The thumb lever that sets a winch's ratchet to wind in, free or reverse. Origin at the pivot, x toward the drum, y up; angles from x, with the lever at "wind in".

- Turns 90 degrees, its top moving away from the drum, on a seat of 11.8 mm diameter, in a 4.2 mm gap between a collar and a detent plate.
- Carries a 4.5 mm ball at 22 mm radius, -82 degrees, 1.5 mm proud toward the plate, and a 4 mm stop peg at 14.5 mm on the same line.
- Takes the end of a 1.2 mm spring wire at 11.1 mm, 7 degrees.
- A shaft shoulder lies 33 mm from the pivot, at -37 degrees.
- The frame's walls reach 12 mm above the pivot and 10 mm in front.
- The detent holds 230 N mm; thumb force at most 30 N, friction included.
- Outdoors. 50,000 a year.

Everything this lever carries lies in one plane, so it is a flat blank: 4 mm S355, which leaves 0.2 mm of the gap free. After blanking it is drilled and reamed, then zinc plated.

The thumb tab is centred 34 mm from the pivot. That stands clear above the walls and, after 90 degrees, clear in front of them. The detent's 230 N mm then asks for about 7 N, which leaves room for friction and the spring.

The tail has a 9 mm radius round the ball, so it reaches 31 mm and passes the shaft shoulder by 2 mm. The ball's pocket is 4.6 mm wide and 2 mm deep plus the drill's point. The ball rests in that cone, which sets it 1.5 mm proud and leaves 0.6 mm of steel behind.

The peg's hole is reamed to 3.97 mm for a press fit, and the spring's is 1.5 mm. The pivot hole is 12.0 mm, for 0.2 mm of play.

CAD program (FreeCAD, mm):

```python
"""Ratchet lever."""

from math import atan2, cos, degrees, radians, sin, tan
import FreeCAD as App
import Part
from FreeCAD import Vector


def polar(radius, angle):
    return Vector(radius * cos(radians(angle)), radius * sin(radians(angle)), 0)


centres, mesh_angle = 83, 34.5
drum_at, pawl_at = Vector(114, 84, 0), Vector(10.5, 63.5, 0)
shaft_at = drum_at - polar(centres, mesh_angle)
pinion_way = degrees(atan2(shaft_at.y - pawl_at.y, shaft_at.x - pawl_at.x))
swing, pawl_swing = 45, 19  # the lever goes further than the pawl can, and so winds up the spring
lever_angle = pinion_way - swing
pawl_angle = pinion_way - pawl_swing
lever_t, lever_hub_r, lever_tail_r = 4, 15, 9
pivot_play = 0.2
seat_d = 11.8
ball_r = 22
pocket_d = 4.6
pocket_l = 2
pocket_point = pocket_d / 2 / tan(radians(118 / 2))  # the ball lies in the drill's point
peg_hole = 3.97
peg_r = 14.5
spring_r = 9
spring_wrap = 585
spring_leg = 6.5
spring_hole = 1.5
spring_angle = pawl_angle - 36
eye_angle = spring_angle - spring_wrap
lever_eye = polar(spring_r, eye_angle) + polar(spring_leg, eye_angle - 90)


def lever_blank():
    """A thumb tab, and a tail that carries the detent ball and the stop peg."""
    tab, tab_r = Vector(-11.3, 32, 0), 5.3
    ball = polar(ball_r, lever_angle)
    thumb = [tab + polar(tab_r, a) for a in (30, 114, 198)]
    tail = [ball + polar(lever_tail_r, a) for a in (226, 289, 352)]
    hub = [polar(lever_hub_r, a) for a in (-8, 30, 68)]
    left = [thumb[2], Vector(-12.6, 19, 0), Vector(-14.3, -17.5, 0), tail[0]]
    right = [hub[2], Vector(7.2, 17.5, 0), Vector(-2.1, 25, 0), thumb[0]]
    outline = Part.Wire(
        [Part.Arc(*thumb).toShape()]
        + Part.makePolygon(left).Edges
        + [
            Part.Arc(*tail).toShape(),
            Part.LineSegment(tail[2], hub[0]).toShape(),
            Part.Arc(*hub).toShape(),
        ]
        + Part.makePolygon(right).Edges
    )
    blank = Part.Face(outline).extrude(Vector(0, 0, lever_t))
    for x, y, radius in (
        (-12.6, 19, 7),
        (-14.3, -17.5, 7),
        (7.2, 17.5, 1.5),
        (-2.1, 25, 1.5),
        (hub[2].x, hub[2].y, 1.5),
    ):
        corner = Vector(x, y, lever_t / 2)
        edge = min(blank.Edges, key=lambda e: (e.CenterOfMass - corner).Length)
        blank = blank.makeFillet(radius, [edge])
    return blank


lever = lever_blank()
for centre, d in (
    (Vector(0, 0, 0), seat_d + pivot_play),
    (polar(peg_r, lever_angle), peg_hole),
    (lever_eye, spring_hole),
):
    lever = lever.cut(Part.makeCylinder(d / 2, lever_t, centre))

pocket_at = polar(ball_r, lever_angle)
pocket = Part.makeCylinder(pocket_d / 2, pocket_l, pocket_at).fuse(
    Part.makeCone(pocket_d / 2, 0, pocket_point, pocket_at + Vector(0, 0, pocket_l))
)

result = lever.cut(pocket)
Part.show(result)
```
